Four corners of the drone's hub need a wall that also carries an antenna bracket. All sizes are from the middle of the wall's outer face, 335 mm from the hub's centre.

The bracket has a flat back 78 mm wide and weighs about 0.4 kg with its antenna, acting some 25 mm out. Its two M4 threads open toward the wall, 22 mm to each side and 3 mm below mid-height. A 2 mm antenna lead comes through 9 mm above mid-height, in a sealing grommet made for a 10 mm hole.

Above and below are the hub's plates, with inner faces 50 mm apart. Each has one 4.5 mm hole for an M4 screw from outside, 12 mm behind the datum. Their edges run square to the neighbouring arms, 324 mm from the centre. The arm roots, 50 mm square, point 22.5 degrees to each side of the wall's normal.

Seams get sealant, for IP67. Make 160 a year.

A bracket that hangs on two screws needs a flat seat wider than its back, so the middle face is 81 mm wide to its sharp corners, which leaves 79.4 mm flat between the bends against 78. From there a 66 mm wing on each side turns 22.5 degrees and runs to within 0.2 mm of the arm root.

I cut it from 2 mm 5052 sheet and bend it. The bracket's 4 N acts about 25 mm out, roughly 0.1 N m, which this sheet carries easily. Its screws go in from behind through 4.5 mm holes, and the 10 mm hole above them takes the grommet.

A flange at top and bottom, 62 mm long and 19 mm deep, takes one self-clinching M4 nut, since the screws come from outside a closed box. The flanges stop short of the wings, with 2 mm relief slots, so that no two bends run into each other. Sealant closes those slots.

CAD program (CadQuery, mm):

```python
"""Corner wall."""

from math import cos, radians, sin, tan
import cadquery as cq

FIRST_ARM = 22.5
CLEAR = {3: 3.4, 4: 4.5, 5: 5.5, 6: 6.6, 8: 8.5}
CLINCH = {4: (5.4, 7.9, 2), 5: (6.4, 8.7, 2), 6: (8.7, 11, 4)}  # self-clinching nuts: shank, body and its height
ARM_FLAT = 325
CORNER_FLAT = 335
HUB_HALF = 25
WALL_T, WALL_BEND_R, WALL_FLANGE, WALL_SCREW_IN = 2, 2, 19, 12
WALL_GAP, WALL_RELIEF = 0.2, 2
CORNER_WALL_SCREWS = (0,)
EAR_SCREW_Y = 22
EAR_SCREW_Z = -3
EAR_WAY_Z = 9
GROMMET_HOLE = 10
TUBE_D = 50


def polar(r, angle):
    return r * cos(radians(angle)), r * sin(radians(angle))


def both_sides(half):
    """Half an outline, followed by its mirror image."""
    return half + [(x, -y) for x, y in half[::-1]]


def wall_sizes(flat):
    """Half the middle face and the length of a wing, outside and to sharp corners, and half a flange."""
    turn = radians(FIRST_ARM)
    half = (ARM_FLAT - flat * cos(turn)) / sin(turn)
    wing = flat * sin(turn) - half * cos(turn) - TUBE_D / 2 - WALL_GAP
    return half, wing, round(half) - 10


def rim_wall(flat, screws, holes):
    """A channel with two wings that reach the arm roots. Its outer face is x = 0; holes are (y, z, d)."""
    half, wing, flange = wall_sizes(flat)
    outer, corner = WALL_BEND_R + WALL_T, half - WALL_T * tan(radians(FIRST_ARM / 2))
    tip = cq.Vector(0, half) + cq.Vector(*polar(wing, 90 + FIRST_ARM))
    back = tip - cq.Vector(*polar(WALL_T, FIRST_ARM))
    plan = [(0, half), (tip.x, tip.y), (back.x, back.y), (-WALL_T, corner)]
    lip = [(0, HUB_HALF), (-WALL_FLANGE, HUB_HALF), (-WALL_FLANGE, HUB_HALF - WALL_T), (-WALL_T, HUB_HALF - WALL_T)]

    wall = (
        cq.Workplane("XY")
        .polyline(both_sides(plan)).close()
        .extrude(HUB_HALF, both=True)
        .edges("|Z").edges(">>X[-2]").fillet(WALL_BEND_R)
        .edges("|Z").edges(">X").fillet(outer)
    )
    reliefs = (
        cq.Workplane("YZ")
        .pushPoints([(0, s * (HUB_HALF - (outer + 1) / 2)) for s in (-1, 1)])
        .rect(2 * (flange + WALL_RELIEF), outer + 1)
        .extrude(-WALL_T)
    )
    channel = (
        cq.Workplane("XZ")
        .polyline(both_sides(lip)).close()
        .extrude(flange, both=True)
        .edges("|Y").edges(">>X[-2]").fillet(WALL_BEND_R)
        .edges("|Y").edges(">X").fillet(outer)
    )
    wall = wall.cut(reliefs).union(channel)

    wall = wall.cut(
        cq.Workplane("XY")
        .pushPoints([(-WALL_SCREW_IN, y) for y in screws])
        .circle(CLINCH[4][0] / 2)
        .extrude(HUB_HALF, both=True)
    )
    for y, z, d in holes:
        wall = wall.cut(cq.Workplane("YZ").center(y, z).circle(d / 2).extrude(-WALL_T))
    return wall


CORNER_WALL_HOLES = [(-EAR_SCREW_Y, EAR_SCREW_Z, CLEAR[4]), (0, EAR_WAY_Z, GROMMET_HOLE), (EAR_SCREW_Y, EAR_SCREW_Z, CLEAR[4])]

result = rim_wall(CORNER_FLAT, CORNER_WALL_SCREWS, CORNER_WALL_HOLES)
```
